A transformer's core needs a lower portion that leads 0.86 mWb of peak flux, at 50 Hz, up through a coil and back down on both sides, at no more than 1.4 T. The coil's former slides on from above. From its axis, its bore is at least 25.85 mm in x and 25.75 mm in y, it is 37.7 mm tall, and it reaches y ±24.9 mm beside the bore. A flat-faced bar, 25.5 mm in x, 76.2 mm in y and 12.7 mm high, closes the top. A flat steel foot carries the core. Yearly need: 50,000, with little steel wasted.

Alternating flux calls for thin sheets. These are 0.5 mm M400-50A, stamped and interlocked to a 25.5 mm stack.

The middle leg is 25.4 mm wide, which leaves 0.35 mm of play in the bore both ways. With 95% of the stack as steel, it runs at 0.00086 / (0.0254 × 0.0255 × 0.95) = 1.4 T. Each outer leg and the yoke carry half the flux, so they are half as wide, 12.7 mm.

The windows are 12.7 x 38.1 mm. They clear the former by 0.5 mm at each side and 0.4 mm in height. These proportions also save steel: two sheets punched tip to tip leave slugs of 12.7 x 76.2 mm, exactly the closing bar's outline.

All three legs end in one plane, so that the bar butts on them without a gap. A 5.5 mm hole sits in each lower corner.

The part in OpenSCAD (millimetres):

```openscad
// E stack.

$fn = 96;

core_length = 76.2;
stack = 25.5;
core_hole = 5.5;
tongue = core_length / 3;
yoke = core_length / 6;
window_height = core_length / 2;
e_height = yoke + window_height;
eps = 0.01;

module e_profile() {
    difference() {
        translate([-core_length / 2, 0])
            square([core_length, e_height]);

        for (side = [-1, 1]) {
            translate([side * (tongue + yoke) / 2 - yoke / 2, yoke])
                square([yoke, window_height + eps]);

            translate([side * (core_length - yoke) / 2, yoke / 2])
                circle(d = core_hole);
        }
    }
}

rotate([90, 0, 90])
    linear_extrude(height = stack, center = true)
        e_profile();
```
